- Holds a pilot burner of 120 g on top of a gas header, beside the main flames.
- Datum: the middle line of the header's flat top, 40 mm wide; x along the header, y up, z toward the rear.
- The pilot's rear face lies at z = 0. It has two M5 threaded holes at x = ±9, y = 24, and is screwed on from the rear.
- A spark rod of 5 mm stands out rearward at x = -22, y = 30, and needs clear air.
- Header and pilot are drawn out together under an edge at y = 59.
- Heat from the pilot flame; the pilot itself reaches 600 °C.
- Needed: 300 a year.

A small upright plate is enough for 120 g. It is 3 mm S235, laser cut, welded by its lower edge to the header, and painted with the burner.

The plate is 36 mm wide. Its edge at x = -18 stays 1.5 mm clear of the spark rod, whose near side is at -19.5. Another 1.5 mm would touch the rod; whether this gap holds off the spark is to be tested. The M5 screw heads still lie wholly on the plate.

It is 36 mm high, so the two 5.5 mm holes at y = 24 have 9 mm of plate above them, and the top passes 23 mm under the edge. Its front face stands on the header's middle line, where the pilot's back must be. That leaves flat header on both sides of the plate for the weld.

The model, in FreeCAD:

```python
"""Pilot bracket."""

import FreeCAD as App
import Part
from FreeCAD import Vector

BOTH = (-1, 1)
PLATE = 3

PILOT_SCREWS = [(9 * s, 24) for s in BOTH]

bracket = Part.makeBox(36, 36, PLATE, Vector(-18, 0, 0))

holes = [Part.makeCylinder(5.5 / 2, PLATE + 2, Vector(x, y, -1)) for x, y in PILOT_SCREWS]

result = bracket.cut(holes)
Part.show(result)
```
